In a plastic pellet extruder, pellets of 3 to 5 mm fall through a side window on to the screw. An operator must shut that window by hand while pellets still stand in it.

Datum: the joint between feed housing and cooling block; distances run toward the drive.

- Runs between a fixed liner, Ø25.94, and a housing bore, Ø30, which ends at 68.
- Open: leaves a passage 18 wide and 30 long, centred at 46, on top.
- Shuts by a 90° turn, clockwise seen from the drive. A relief bay lies on the side it closes toward, behind a fixed nylon brush that holds back the pellets standing above the gate; its bristles hang 9 to 12 to that side of the axis and end 11.9 above it. Pellets must not be crushed.
- A fixed Ø3 pin at radius 22, on top, stands on the cooling block's side and ends 0.5 short of the joint.
- Hand access: a round room, Ø58.4, 2.5 deep each side of the joint, open where the housing's sides stand 20.5 from the axis. A Ø30 boss fills its middle up to the joint from the cooling block.
- A soft ring on the liner at 64 gives the drag, about 0.15 N m.
- 150 a year.

The room between liner and housing is only 2 mm, so the gate is a thin sleeve: Ø29.7 outside, 26 inside, 1.85 of wall. It grows out of a rim 4.4 thick and Ø57.2, which stands well out of the housing's sides, where a thumb reaches it. Fine teeth, 141 at module 0.4, give grip.

It is turned from stainless 303, which cuts cleanly at this wall and resists damp near a cooled throat. The window, 18 × 30 with 5.5 corners, is milled.

A square closing edge would trap a pellet. A flat therefore bevels that edge to a knife of 21 to 25°, which lifts pellets toward the relief bay. The flat runs the window's full 30 and takes away the rounding of the two corners on that side. A flat only 20 long would leave the last 5 at each end, round those corners, with a square edge that can still trap a pellet.

A slot 3.1 wide and 2.5 deep, on a 90° arc at radius 22, meets the pin at both ends of travel. A recess of Ø30.6 clears the boss. The far end has a lead-in 0.8 long in its bore, so the sleeve slides over the drag ring without cutting it.

The model, in CadQuery:

```python
"""Feed gate. The serrated thumbwheel; its sleeve shuts off the pellets for purging

Drawn open, with Y up and Z toward the drive. Z = 0 is the rim's face, 2.2 on the cooling block's side of the joint.
"""

from math import cos, pi, radians, sin, tan
import cadquery as cq


def polar(radius, angle, centre=(0, 0)):
    return centre[0] + radius * cos(radians(angle)), centre[1] + radius * sin(radians(angle))


EDGE = 0.5  # lead-in chamfer of seats and shaft ends
Y_COOLER = 107
WHEEL_TEETH = 141
WHEEL_MODULE = 0.4
WHEEL_T = 4.4
WHEEL_ROOM = 2.5
LINER_D = 26
GATE_BORE = 30
Y_LINER_PRESS = 39
Y_WINDOW = 61
WINDOW_W = 18
WINDOW_L = 30
WINDOW_R = 5.5
KNIFE_AT, KNIFE_LEAN, KNIFE_L = 12.1, 19, WINDOW_L  # the flat that bevels the whole of the gate's closing edge, to 21 to 25 degrees
Y_GATE = Y_COOLER + WHEEL_T / 2
GATE_L, GATE_D = Y_GATE - Y_LINER_PRESS - 0.2, GATE_BORE - 0.3
COOLER_BOSS_D = 30  # the cooling block's boss, inside the wheel
GATE_INSIDE = [(COOLER_BOSS_D + 0.6, 0), (COOLER_BOSS_D + 0.6, WHEEL_ROOM), (LINER_D, WHEEL_ROOM), (LINER_D, GATE_L - 0.8), (LINER_D + 0.8, GATE_L)]
GATE_SWING, STOP_R, STOP_SLOT, STOP_SLOT_DEPTH = 90, 22, 3.1, 2.5


def feed_window(z):
    return (
        cq.Workplane("XZ", origin=(0, 0, z))
        .rect(WINDOW_W, WINDOW_L)
        .extrude(-GATE_D)
        .edges("|Y")
        .fillet(WINDOW_R)
    )


def serration(module, teeth):
    """Fine straight-flanked teeth, as a hob of that module leaves them."""
    corners = [(-1.25, -1), (1, -1), (1, 1), (-1.25, 1)]
    return [
        polar(module * (teeth / 2 + rise), 360 / teeth * (k + side * (0.25 - rise * tan(radians(20)) / pi)))
        for k in range(teeth)
        for rise, side in corners
    ]


def stop_slot():
    start, end = 90, 90 + GATE_SWING
    middle = (start + end) / 2
    inner, outer = STOP_R - STOP_SLOT / 2, STOP_R + STOP_SLOT / 2
    return (
        cq.Workplane("XY")
        .moveTo(*polar(outer, start))
        .threePointArc(polar(outer, middle), polar(outer, end))
        .threePointArc(polar(STOP_SLOT / 2, end + 90, polar(STOP_R, end)), polar(inner, end))
        .threePointArc(polar(inner, middle), polar(inner, start))
        .threePointArc(polar(STOP_SLOT / 2, start - 90, polar(STOP_R, start)), polar(outer, start))
        .close()
        .extrude(STOP_SLOT_DEPTH)
    )


wheel = cq.Workplane("XY").polyline(serration(WHEEL_MODULE, WHEEL_TEETH)).close().extrude(WHEEL_T)
sleeve = cq.Workplane("XY").circle(GATE_D / 2).extrude(GATE_L).faces(">Z").edges().chamfer(EDGE)
bore = (
    cq.Workplane("XZ")
    .polyline([(0, 0)] + [(d / 2, z) for d, z in GATE_INSIDE] + [(0, GATE_L)])
    .close()
    .revolve(360, (0, 0, 0), (0, 1, 0))
)

# the knife edge
knife = (
    cq.Workplane("XY")
    .box(GATE_D / 2, GATE_D / 2, KNIFE_L, centered=(False, False, True))
    .translate((-GATE_D / 2, KNIFE_AT, Y_GATE - Y_WINDOW))
    .rotate((0, 0, 0), (0, 0, 1), KNIFE_LEAN)
)

result = (
    wheel.union(sleeve)
    .cut(bore)
    .cut(feed_window(Y_GATE - Y_WINDOW))
    .cut(knife)
    .cut(stop_slot())
)
```
